- Covers the shoulder motor and cable loop on the turning turret of a robot arm; 40 a year.
- Datum: the shoulder axis on the turret's flat, upright side face; x to the front, z up.
- The part to cover is a band round four circles (x, z, radius): (0, 0, 101), (-117, 8, 36), (-125, -65, 38), (65, -68, 35).
- M4 threads, 12 mm deep, at (82, -76), (-147, -65), (-90, 55) and (11, 90).
- The motor stands at (-75, -20): 110 mm square, sides along the line to the datum, 155 mm long, with a round rear cap of 70 mm, its edge rounded by 3 mm.
- A 23 mm cable bundle comes up from below at x = -75, 28 mm off the face; from 104 mm below the datum it leans forward, rising only 21 mm in the next 88. Its loop reaches 110 mm off the face, one cable to the motor 147.
- Oil mist and an occasional knock; no other load.

Forty covers a year don't pay for a mould, and the shape swells past its own rim, so it is printed in nylon powder, then filled and painted. The wall is about 3 mm.

The rim follows that band. From there the sides flow outward round the motor, and a face of 622 mm radius closes them, 180 mm deep at most. Inside, it clears the motor's end by 9 mm on the motor's axis, but only by about 1.5 mm at the cap's rim; that is the tight place.

Four pillars inside carry the M4 screws. Each has an 8.5 mm well down to a 4 mm foot, so short screws clamp close to the turret and the tall wall isn't squeezed. The well at (11, 90) runs out through the sloping top: left closed, the skin over it would thin from 6 mm at the rim to nothing about 40 mm off the face, a feather edge that a knock would chip. So that well is opened upward by a 7 mm slot that starts 30 mm off the face, where the skin is still about 1.3 mm at its thinnest.

A 116 mm wide opening in the lower edge, 58 mm deep from the face, lets the bundle in. One that ended 20 mm sooner toward the front would be too short: there the leaning bundle's underside is down at the level of the wall's inside, and would chafe on the bare edge. At the opening's front end there is about 4 mm under the bundle.

CAD program (CadQuery, mm):

```python
"""Turret cover. The shoulder axis is at x = 75, z = 450; the turret's face is at y = -28, and the cover stands off it toward +y."""

import math
import cadquery as cq

JOINT_WALL = 62
J2_SEAT = -90
TURRET_FACE = J2_SEAT + JOINT_WALL
TURRET_COVER = [(0, [(75, 450, 101), (-42, 458, 36), (-50, 385, 38), (140, 382, 35)]), (58, [(85, 450, 92), (-66, 468, 43), (-62, 392, 45), (138, 386, 39)]),
                (118, [(103, 456, 74), (-95, 483, 38), (-68, 396, 44), (140, 388, 38)]), (183, [(130, 455, 47), (-92, 478, 30), (-62, 396, 36), (146, 386, 31)])]
TURRET_COVER_FACE = dict(x=125, y=-470, r=622)
TURRET_COVER_SCREWS = [(157, 374), (-72, 385), (-15, 505), (86, 540)]
COVER_WALL = 3
WELL_NOTCH = 7  # opens a screw's well where the skin outside it would run out to a feather edge


def band(workplane, circles, grow=0):
    """The outline of a band drawn round circles (x, y, radius) that are listed anticlockwise."""
    circles = [(x, y, r + grow) for x, y, r in circles]
    pairs = list(zip(circles, circles[1:] + circles[:1]))
    turns = [math.atan2(by - ay, bx - ax) - math.acos((r - s) / math.hypot(bx - ax, by - ay)) for (ax, ay, r), (bx, by, s) in pairs]

    def on(circle, turn):
        x, y, r = circle
        return x + r * math.cos(turn), y + r * math.sin(turn)

    outline = workplane.moveTo(*on(circles[0], turns[-1]))
    for k, circle in enumerate(circles):
        if k > 0:
            outline = outline.lineTo(*on(circle, turns[k - 1]))
        sweep = (turns[k] - turns[k - 1]) % math.tau
        outline = outline.threePointArc(on(circle, turns[k - 1] + sweep / 2), on(circle, turns[k]))
    return outline.close()


def corners(w, h, r, at=(0, 0)):
    """The four circles of a rounded rectangle."""
    return [(at[0] + sx * (w / 2 - r), at[1] + sy * (h / 2 - r), r) for sx, sy in ((1, -1), (1, 1), (-1, 1), (-1, -1))]


def side_view(y):
    """Workplane at y whose axes are x and z; its normal is -y."""
    return cq.Workplane("XZ", origin=(0, y, 0))


def flowing(sections, wall=0):
    """A smooth body through bands (height, circles); with a wall, the room inside it, open at the first."""
    heights = [sections[0][0] - bool(wall), *(h for h, _ in sections[1:-1]), sections[-1][0] - wall]
    wires = [band(side_view(TURRET_FACE + h), circles, -wall).val() for h, (_, circles) in zip(heights, sections)]
    return cq.Workplane(obj=cq.Solid.makeLoft(wires))


def face(wall):
    f = TURRET_COVER_FACE
    return cq.Workplane("XY", origin=(f["x"], f["y"], 250)).circle(f["r"] - wall).extrude(400)


def posts(radius, start, end):
    """A cylinder at each screw, between two heights over the turret's face."""
    return side_view(TURRET_FACE + start).pushPoints(TURRET_COVER_SCREWS).circle(radius).extrude(start - end)


outer, room = (flowing(TURRET_COVER, wall).intersect(face(wall)) for wall in (0, COVER_WALL))

# A cover with pillars inside, each with a well for an M4 screw that bears on a 4 mm foot.
cover = outer.cut(room.cut(posts(6.5, -2, 200)))
cover = cover.cut(posts(2.25, -1, 5)).cut(posts(4.25, 4, 200))

# the harness rises here, and leans forward
cover = cover.cut(band(cq.Workplane("XY", origin=(0, 0, 340)), corners(116, 80, 16, (24, -10))).extrude(24))

# way out of the top well, upward through the sloping skin
x, z = TURRET_COVER_SCREWS[-1]
cover = cover.cut(cq.Workplane("XY", origin=(x, TURRET_FACE + 30, z)).box(WELL_NOTCH, 60, 20, centered=(True, False, False)))

result = cover
```
